Drones that land on rough grass need skids whose ends ride over tufts and stones up to 35 mm high. Each skid is a level 25 mm square tube lying on the ground, cut 22.5° from square with its underside the longer, and the end piece continues from that cut face with all four sides flush. In a nose-low landing the craft's whole 422 N may rest on the outer end. Water that gets inside may run back into the skid, which drains close to the joint; 480 end pieces are needed a year.

To continue the skid flush, the piece is the same 25 mm square tube in 6061-T6. An equal 22.5° mitre turns it up by 45°.

It is 60 mm long on the underside, so its lower edge ends 60 × sin 45° = 42 mm above the ground, over the 35 mm asked for.

With the craft nose-low and its whole weight on the end, the load can stand square to the piece, and the lever to the joint is then up to the full 60 mm. That gives 422 N × 60 mm = 25 N m, or 24 MPa at rest with a 1.5 mm wall. This leaves room for a knock, even beside the weld.

The outer end is cut square and left open. It needs no cap and no welding vent, and rain runs down into the skid's drain. The piece is tumbled after sawing, because hands and grass meet the open rim.

The model, in build123d:

```python
"""Skid tip. It lies along x, with the middle of its mitre at the origin; its underside faces -y."""

import math
from typing import NamedTuple
from build123d import *

SKID_TUBE = (25, 25, 1.5)
SKID_Y, SKID_HALF_L, TIP_L, TIP_ANGLE = 282, 331, 60, 45
X, Y, Z = Vector(1, 0, 0), Vector(0, 1, 0), Vector(0, 0, 1)


def way(angle, first, second):
    """The direction that lies angle degrees from first toward second."""
    return first * math.cos(math.radians(angle)) + second * math.sin(math.radians(angle))


class Member(NamedTuple):
    """A length of tube along its own x, from 0 to length; start and end are (mitre, bevel)."""
    section: tuple
    place: Plane
    length: float
    start: tuple
    end: tuple


def member(section, point, along, up, first, last):
    """The tube whose axis runs through point, cut to lie against two faces, each (point, normal)."""
    point = Vector(point)
    reach = [(Vector(at) - point).dot(normal) / along.dot(normal) for at, normal in (first, last)]
    place = Plane(point + along * reach[0], along, up)
    cuts = [tuple(math.degrees(math.atan(-normal.dot(side) / normal.dot(along))) for side in (place.y_dir, place.z_dir))
            for _, normal in (first, last)]
    return Member(section, place, reach[1] - reach[0], *cuts)


SKID_TOP = SKID_TUBE[1]
SKID_HEEL = Vector(SKID_HALF_L, SKID_Y, 0)
SKID_MITRE = SKID_HEEL, way(TIP_ANGLE / 2, X, Z)
TIP_WAY = way(TIP_ANGLE, X, Z)
SKID_TIP = member(SKID_TUBE, SKID_HEEL + way(TIP_ANGLE + 90, X, Z) * SKID_TOP / 2, TIP_WAY, -Y, SKID_MITRE,
                  (SKID_HEEL + TIP_WAY * TIP_L, TIP_WAY))


def cut_face(x, cut):
    return Plane((x, 0, 0), z_dir=(1, -math.tan(math.radians(cut[0])), -math.tan(math.radians(cut[1]))))


tube = SKID_TIP

w, h, wall = tube.section
spare = 100
with BuildPart() as piece:
    with BuildSketch(Plane.YZ.offset(-spare)):
        Rectangle(w, h)
        Rectangle(w - 2 * wall, h - 2 * wall, mode=Mode.SUBTRACT)
    extrude(amount=tube.length + 2 * spare)
    split(bisect_by=cut_face(0, tube.start), keep=Keep.TOP)
    split(bisect_by=cut_face(tube.length, tube.end), keep=Keep.BOTTOM)

result = piece.part
```
